- Runs along the ground between the front and rear leg on one side of a spraying drone.
- Datum: the middle between the two legs.
- The legs' ends are 25 x 1.5 mm tube, coming in level from both sides and ending at ±208 mm.
- At each joint a sleeve, 25.1 mm inside and 32 mm outside, slips over both tubes. An M4 screw crosses it at ±197 mm.
- Landing on a ridge puts up to 650 N on the middle.
- Stones, mud and fertiliser; expected to be replaced now and then in a village workshop.
- 4,000 a year.

What gets bent should be cheap and quick to change, so this is a straight length of tube with two cross holes. It needs no tooling beyond a saw stop and a drill jig.

The sleeves fix the outside at 25 mm. I keep the 1.5 mm wall of the neighbouring tubes, so one section is stocked. Between the screws, 394 mm apart, 650 N at the middle gives 64 N m. On 614 mm³ that is 104 MPa, and 6063-T6 yields near 170 MPa. If one skid ever took twice that load it would pass its limit, and I accept that it bends then.

The length is 415 mm, which leaves 0.5 mm to each leg's end, so sawing tolerance can't force the legs apart. The holes are 4.5 mm for M4 and lie 10.5 mm from the ends. Anodising slows corrosion, though stones will scratch it.

The model, in OpenSCAD:

```openscad
// Skid, drawn standing on end: z runs along the tube, with z = 0 at the middle between the legs; the screws cross along y.

$fn = 96;

LEG_D = 25;
LEG_WALL = 1.5;
SKID_END = 208;
COUPLER_PITCH = 22;
SCREW_D = 4.5;
SKID_HALF = SKID_END - 0.5;
eps = 0.01;

outer = LEG_D;
inner = LEG_D - 2 * LEG_WALL;

module cross_hole(z, d, across) {
    translate([0, 0, z])
        rotate([90, 0, 0])
            cylinder(d = d, h = across + 2 * eps, center = true);
}

difference() {
    cylinder(d = outer, h = 2 * SKID_HALF, center = true);
    cylinder(d = inner, h = 2 * SKID_HALF + 2 * eps, center = true);
    for (end = [1, -1])
        cross_hole(end * (SKID_END - COUPLER_PITCH / 2), SCREW_D, LEG_D);
}
```
